Links two gear stages inside a wheel hub. Positions run along the axle from the wheel's mid-plane.

- First stage: three planets on 6 mm pins at radius 16.8, 120 degrees apart. The planets' 1 mm thrust washers start at 36.5.
- Second stage: drives three 36-tooth gears, module 1, 20 degrees, 15.8 mm wide, centred on the mid-plane at radius 27. The ratio to them is 2 to 1.
- Bearing: one, 20 x 32 x 7 mm, from 21 to 28, fitted in the housing first. A snap ring 1.2 mm thick holds its inner ring.
- A shaft with an 8.4 mm spline must pass through the middle.
- A fixed web ends at 30, with a 28.5 mm bore.
- Torque 28 Nm at peak, both ways, at 430 rpm.
- Runs in grease. 600 a year.

A 2 to 1 step from 36 teeth means an 18-tooth sun. Cutting it on the carrier saves a joint, so the part is a hollow shaft with a sun at one end and a disc at the other. It is turned from 16MnCr5, hobbed, case hardened and ground.

The sun must go through the bearing that already sits in the housing. Its tips are therefore turned to 19.9 mm, just under the 20 mm journal. A 15.2 mm neck behind it lies below the 15.5 mm tooth root, which gives the hob its run-out.

The 9 mm bore clears the spline by 0.3 mm a side. At the neck, 28 Nm gives 16 x 28,000 x 15.2 / (π x (15.2⁴ - 9⁴)) = 46 MPa.

A 23.5 mm shoulder stops the bearing and passes the web's bore. The disc is 46 x 6 mm and clears the web by 0.5 mm. Its pin holes are 5.97 mm, for a press fit.

CAD program (FreeCAD, mm):

```python
"""Carrier. Carries the first stage's planets, and is the second stage's hollow sun"""

import math
import FreeCAD as App
import Part
from FreeCAD import Vector

EDGE = 0.5  # chamfer on edges and lead-ins
SEAT_FIT = 0.01  # turning shafts in bearings are m5
B6804 = (20, 32, 7)
SHAFT_CLIPS = {10: (9.6, 1, 1.3), 12: (11.5, 1, 1.3), 18: (17, 1.2, 1.3), 20: (19.2, 1.2, 1.3)}
HUB_GAP = 9  # half the room between the wheel bearings
PRESSURE_ANGLE = 20
M1 = 0.8
SUN1_Z = 12
PLANET_Z = 30
PLANET_R, PLANET_ANGLES = M1 * (SUN1_Z + PLANET_Z) / 2, (0, 120, 240)
M2 = 1
SUN2_Z = 18
BACKLASH2 = 0.06
WASHER_T = 1
STAR_HALF = HUB_GAP - WASHER_T
PLANET_NEEDLE = (6, 10, 9)
PIN_PRESS = 0.03
CARRIER_BORE, CARRIER_D, CARRIER_NECK_D, CARRIER_SHOULDER_D, SUN2_TIP = 9, 46, 15.2, 23.5, 19.9
CARRIER_JOURNAL, CARRIER_BEARING, CARRIER_DISC, CARRIER_FACE = 18, 21, 30.5, 36.5

ORIGIN, Z_AXIS = Vector(0, 0, 0), Vector(0, 0, 1)


def polar(r, angle):
    return Vector(r * math.cos(math.radians(angle)), r * math.sin(math.radians(angle)), 0)


def round_places(r, angles, z=0):
    return [polar(r, a) + Vector(0, 0, z) for a in angles]


def corners(rows):
    """(diameter, z[, chamfer]) rows as points on the XZ plane, with the chamfers cut."""
    points, out = [Vector(row[0] / 2, 0, row[1]) for row in rows], []
    for k, (p, row) in enumerate(zip(points, rows)):
        if len(row) > 2:
            for q in (points[k - 1], points[(k + 1) % len(rows)]):
                out.append(p + (q - p).normalize() * row[2])
        else:
            out.append(p)
    return out


def half_section(rows):
    points = corners(rows)
    return Part.Face(Part.makePolygon(points + [points[0]]))


def ring_section(bore, outside, start, end):
    return half_section([(bore, start), (outside, start), (outside, end), (bore, end)])


def reamed(d, depth):
    """A reamed hole from z = 0 down, with a lead-in."""
    section = half_section([(0, 0), (d + 0.6, 0), (d, -0.3), (d, -depth), (0, -depth)])
    return section.revolve(ORIGIN, Z_AXIS, 360)


def tooth_half(m, z, shift, backlash, r):
    """Half the angle that an involute tooth fills at radius r, in degrees."""
    alpha = math.radians(PRESSURE_ANGLE)
    at = math.acos(min(m * z / 2 * math.cos(alpha) / r, 1))
    return math.degrees((math.pi / 2 + 2 * shift * math.tan(alpha) - backlash / m) / z + math.tan(alpha) - alpha - math.tan(at) + at)


def tip_d(m, z, shift=0):
    return m * (z + 2 + 2 * shift)


def tooth_gaps(m, z, shift, backlash, at):
    """The gaps of a hobbed spur gear at height at; a tooth stands on +x."""
    root, tip = m * (z / 2 - 1.25 + shift), tip_d(m, z, shift) / 2 + 0.05
    start = max(root + 0.3 * m, m * z / 2 * math.cos(math.radians(PRESSURE_ANGLE)))
    left, right = ([polar(r, side * (180 / z - tooth_half(m, z, shift, backlash, r))) for r in (start, 0.6 * start + 0.4 * tip, tip)] for side in (1, -1))
    gap = Part.Face(Part.Wire([
        Part.Arc(right[0], Vector(root, 0, 0), left[0]).toShape(),
        Part.Arc(*left).toShape(),
        Part.LineSegment(left[2], Vector(tip + m, 0, 0)).toShape(),
        Part.LineSegment(Vector(tip + m, 0, 0), right[2]).toShape(),
        Part.Arc(*reversed(right)).toShape(),
    ]))
    gap.translate(Vector(0, 0, at))
    return [gap.rotated(ORIGIN, Z_AXIS, (k + 0.5) * 360 / z) for k in range(z)]


CARRIER_SEAT_END = CARRIER_BEARING + B6804[2]
CARRIER = [(CARRIER_BORE, -STAR_HALF), (SUN2_TIP, -STAR_HALF, EDGE), (SUN2_TIP, STAR_HALF), (CARRIER_NECK_D, STAR_HALF), (CARRIER_NECK_D, CARRIER_JOURNAL),
           (B6804[0] + SEAT_FIT, CARRIER_JOURNAL, EDGE), (B6804[0] + SEAT_FIT, CARRIER_SEAT_END), (CARRIER_SHOULDER_D, CARRIER_SEAT_END), (CARRIER_SHOULDER_D, CARRIER_DISC),
           (CARRIER_D, CARRIER_DISC, EDGE), (CARRIER_D, CARRIER_FACE, EDGE), (CARRIER_BORE, CARRIER_FACE, 0.8)]

carrier = half_section(CARRIER).revolve(ORIGIN, Z_AXIS, 360)
carrier = carrier.rotated(ORIGIN, Z_AXIS, 180 / SUN2_Z)  # puts the seam in a tooth gap, so no tooth tip is split
clip_groove = ring_section(SHAFT_CLIPS[20][0], CARRIER_SHOULDER_D, CARRIER_BEARING - SHAFT_CLIPS[20][2], CARRIER_BEARING)
carrier = carrier.cut(clip_groove.revolve(ORIGIN, Z_AXIS, 360))
pin_hole = reamed(PLANET_NEEDLE[0] - PIN_PRESS, CARRIER_FACE - CARRIER_DISC)
carrier = carrier.cut([pin_hole.translated(p) for p in round_places(PLANET_R, PLANET_ANGLES, CARRIER_FACE)])
gaps = tooth_gaps(M2, SUN2_Z, 0, BACKLASH2, -STAR_HALF - 1)
carrier = carrier.cut([gap.extrude(Vector(0, 0, 2 * (STAR_HALF + 1))) for gap in gaps])

result = carrier.removeSplitter()
Part.show(result)
```
